Nine blade discs of a magnetically levitated vacuum pump turn on one shaft at 50,000 rpm. Depths are measured down from the top disc's upper face.

- Aluminium discs: bore 46 mm from depth 0 to 40, bore 30 mm from 40 to 108. Blades begin at 88 mm diameter.
- Four brittle SmCo rings, 38 mm outside, 30 mm bore, turn with the shaft at depths 0 to 16. A fixed nut, 29 mm across, hangs inside down to 22.
- Touchdown pin: 8.025 mm across, 12 mm long, bored through, its collar seated at 25.
- Steel spindle: stub 18.045 mm across, 22 mm long, shoulder at 108.
- A fixed spider stands 6 mm above the datum, with a 54 mm hub and three arms. Balance is trimmed past it.
- Fits must hold at 120 °C, and no gas may be trapped.
- 400 a year.

I turn the shaft from 7075 aluminium: it is strong, and it expands with the discs, so their fits survive 120 °C. The seats are 46.1 and 30.1 mm, at least 0.1 mm tight.

The magnets sit inside a 37.9 mm bore, because brittle rings must be squeezed and not stretched. Aluminium outgrows them by about 38 × 12e-6 × 100 = 0.046 mm, which leaves 0.054 mm for growth at speed. The wall round them is 4.1 mm.

The shaft steps down at depth 38, 2 mm short of the third disc. The discs therefore stack on one another under the head, and not on the step. A 1.5 mm cross hole vents that small room into the central 8 mm bore, and so out through the pin.

The head is 70 mm across and 4 mm thick, 2 mm below the spider. Its 16 M3 holes lie on a 64 mm circle, outside the spider's hub, where a key reaches them between the arms.

CAD program (build123d, mm):

```python
"""Rotor shaft."""

from collections import namedtuple
from build123d import *

SHRINK = 0.1  # the least on the diameter of discs and ring magnets, so that they stay tight at 120 C and full speed
EDGE = 0.5
REAR = 90
BLEED_D = 1.5
Stage = namedtuple("Stage", "angle height blade root_d blades vanes nose bore hub_d")
INLET = Stage(40, 9, 0.7, 88, 32, 26, 2.1, 46, 62)  # blades without twist
MIDDLE = Stage(30, 5, 0.8, 100, 35, 30, 1.8, 30, 42)
EXHAUST = Stage(20, 3, 0.8, 116, 33, 32, 1.5, 30, 42)
STAGES = [INLET] * 2 + [MIDDLE] * 3 + [EXHAUST] * 4
ROTOR_Z = 205
GAP = 1
HEAD_D, HEAD_T, BALANCE_CIRCLE, BALANCE_HOLES = 70, 4, 64, 16
OUTER_MAGNET = (38, 30)
MAGNET_T = 4
MAGNETS = 4
WELL_D = 31
WELL_DEEP = 25
PIN_D = 8
HOLE_SPARE = 3
STEP_ROOM = 2
STUB_D = 18
SPINDLE_STUB_L = 22
PITCH = {stage: 2 * (stage.height + GAP) for stage in STAGES}
*ROW_Z, SHAFT_END_Z = [ROTOR_Z - sum(PITCH[stage] for stage in STAGES[:i]) for i in range(len(STAGES) + 1)]
SHAFT_STEP = STEP_ROOM - STAGES.count(INLET) * PITCH[INLET]
MAGNET_STACK = MAGNETS * MAGNET_T


def section(*corners):
    """Half section of a round piece from corners (diameter, height); a third number is a chamfer."""
    with BuildSketch(Plane.XZ) as sketch:
        Polygon(*[(d / 2, z) for d, z, *_ in corners], align=None)
        for d, z, size in (corner for corner in corners if len(corner) == 3):
            chamfer(sketch.vertices().sort_by_distance((d / 2, z, 0))[0], size)
    return sketch.sketch


def radial(angle, r, z):
    """A place on the side of the pump, its z axis pointing outward."""
    return Rot(0, 0, angle) * Plane.YZ.offset(r).location * Pos(0, z)


end = SHAFT_END_Z - ROTOR_Z
stub, rings_d = end + SPINDLE_STUB_L + HOLE_SPARE, OUTER_MAGNET[0] - SHRINK
with BuildPart() as shaft:
    revolve(section(
        (PIN_D, stub), (STUB_D, stub), (STUB_D, end, EDGE), (MIDDLE.bore + SHRINK, end, EDGE), (MIDDLE.bore + SHRINK, SHAFT_STEP),
        (INLET.bore + SHRINK, SHAFT_STEP, EDGE), (INLET.bore + SHRINK, 0), (HEAD_D, 0), (HEAD_D, HEAD_T, 0.3),
        (rings_d, HEAD_T, EDGE), (rings_d, -MAGNET_STACK), (WELL_D, -MAGNET_STACK), (WELL_D, -WELL_DEEP), (PIN_D, -WELL_DEEP)))
    with PolarLocations(BALANCE_CIRCLE / 2, BALANCE_HOLES):
        Hole(3 / 2)
    with Locations(radial(REAR, 0, SHAFT_STEP - STEP_ROOM / 2)):
        Hole(BLEED_D / 2)

result = shaft.part
```
